This part covers the base of an event camera robot, between the floor frame and the pedestal that carries the arm. Guests will put drinks on it. (x, y) are in mm from the centre.

1. Below: two steel channels whose top flanges span x = 103 to 141 on both sides, with M4 nuts at (±122, ±255). Side beams start at y = ±267.
2. Above: the pedestal's foot, 279 mm square. Eight M8 bolts pass through at x = ±122, y = ±78 and ±122, and clamp this part to the channels.
3. The pedestal brings an overturning moment of 160 N m.
4. A cable grommet for a 48 mm hole sits at (0, 62), and an M4 earth stud at (−80, 20).
5. Liquid must drain into two steel pans fixed underneath, 199 mm wide inside, reaching from |y| = 130 to 263. They keep it off the mains supplies below, whose tray ends at |y| = 261.

Needed: 100 a year.

Clamping and drainage shape this plate. It is 3.04 mm S235, laser cut: steel so that the pans can be welded under it, and powder coated against spills.

At 280 × 544 mm it covers both channels to within 1 mm of their outer faces and just laps the side beams. The eight 9 mm holes lie over the channels' flanges. The overturning moment adds 160 / 0.244 = 656 N to a row of four bolts, and the deck there is only squeezed between foot and flange, not bent.

Each end has 16 × 9 drain holes of 6.35 mm at 12.7 mm pitch. Half the pitch stays as metal between them. The field is 197 mm wide, so it lies between the pan's side walls, and it starts 4 mm outside the pedestal's foot. The holes stop at |y| = 252, 11 mm inside the pan's end. A tenth row would reach 1 mm past that end, so a few drops could miss the pan and fall only 2 mm outside the mains supplies' tray. Four 4.5 mm holes hold the deck before the pedestal comes. Under the pedestal there is also a 124 × 104 mm window. The stud's hole is 4 mm, for self-clinching.

CAD program (CadQuery, mm):

```python
"""Deck."""

import cadquery as cq

GAUGE_11 = 3.04
STUD_HOLE = 4
DECK_X, DECK_Y, DECK_PITCH, DECK_HOLE = 280, 544, 12.7, 6.35
DECK_ROWS, DECK_COLUMNS, DECK_FIELD_Y = 16, 9, 197.65  # a tenth hole outward would pass the drip pan's end
DECK_CABLE_D, DECK_CABLE_Y = 48, 62
DECK_WINDOW, DECK_WINDOW_Y = (124, 104), -30  # under the pedestal
FOOT_BOLT_X = 122
FOOT_BOLT_Y = (78, 122)
CLEARANCE = {2.5: 2.9, 3: 3.4, 4: 4.5, 5: 5.5, 6: 6.6, 8: 9, 10: 11}
BOTH = (-1, 1)

FOOT_BOLTS_Y = [s * y for s in BOTH for y in FOOT_BOLT_Y]
DECK_SCREWS_Y = (-255, 255)
DECK_STUD = (-80, 20)
FOOT_BOLTS = [(s * FOOT_BOLT_X, y) for s in BOTH for y in FOOT_BOLTS_Y]
DECK_SCREWS = [(s * FOOT_BOLT_X, y) for s in BOTH for y in DECK_SCREWS_Y]
perforated = True

window = (
    cq.Workplane("XY", origin=(0, DECK_WINDOW_Y, 0))
    .rect(*DECK_WINDOW)
    .extrude(GAUGE_11)
    .edges("|Z")
    .fillet(12)
)

deck = (
    cq.Workplane("XY")
    .rect(DECK_X, DECK_Y)
    .extrude(GAUGE_11)
    .edges("|Z")
    .fillet(3)
    .cut(window)
)

if perforated:
    for s in BOTH:
        deck = (
            deck.faces(">Z")
            .workplane(origin=(0, s * DECK_FIELD_Y, GAUGE_11))
            .rarray(DECK_PITCH, DECK_PITCH, DECK_ROWS, DECK_COLUMNS)
            .hole(DECK_HOLE)
        )

deck = (
    deck.faces(">Z")
    .workplane(origin=(0, 0, GAUGE_11))
    .pushPoints(DECK_SCREWS)
    .hole(CLEARANCE[4])
    .pushPoints(FOOT_BOLTS)
    .hole(CLEARANCE[8])
    .pushPoints([(0, DECK_CABLE_Y)])
    .hole(DECK_CABLE_D)
    .pushPoints([DECK_STUD])
    .hole(STUD_HOLE)
)

result = deck
```
